Design the plate that stiffens a tracked carrier's hull side over its drive bay and covers the rear part of a plastic rubbing panel's lower edge. Positions are rearward and up from the vehicle's datum on the ground, in mm. The hull side is 2 mm steel sheet, ends at 845 rearward above height 285, and turns inward at height 396, falling to 373 over its last 37 mm. Bolted to the same outer face is a beam whose top edge is at 323 as far as 595, then falls straight toward (908, 204). The panel's outer face is 2 mm inboard of the hull's; its lower edge is at 399 and its rear end at 728. It is fitted 10 mm high and then dropped. A moving track runs 15 mm outboard of the hull's face. Stones and mud strike here. Yearly need: 100.

A second 2 mm sheet welded flat on the hull side doubles the wall to 4 mm and leaves 13 mm to the track. It is S235, like any sheet that has to weld to this hull, laser-cut and coated after welding.

The panel sets the upper edge. At 406 the plate overlaps the fitted panel by 7 mm, yet the panel clears it by 3 mm when it comes in 10 mm high. Behind the panel, from 730, the edge steps up to 448 and slopes down to the hull's rear end; the step stands 2 mm clear of the panel.

The beam sets the lower edge. It runs at 335, 12 mm above the beam, then slopes down to 245 at the rear, where the gap is a little larger. Corners have a 2 mm radius. A flat plate without holes can be turned over for the other side.

The model, in OpenSCAD:

```openscad
// Rear cheek. Doubler over the drive bay.

$fn = 96;

REAR_Y = 845;
REAR_TOP = 373;
CHEEK_T = 2;
CHEEK_R = 2;
CHEEK = [[524, 335], [524, 406], [730, 406], [730, 448], [REAR_Y, REAR_TOP + 2], [REAR_Y, 245], [620, 335]];

// A polygon with every corner, inner and outer, rounded to r.
module outline(points, r) {
    offset(r = -r) offset(delta = r)
        offset(r = r) offset(delta = -r)
            polygon(points);
}

linear_extrude(CHEEK_T)
    outline(CHEEK, CHEEK_R);
```
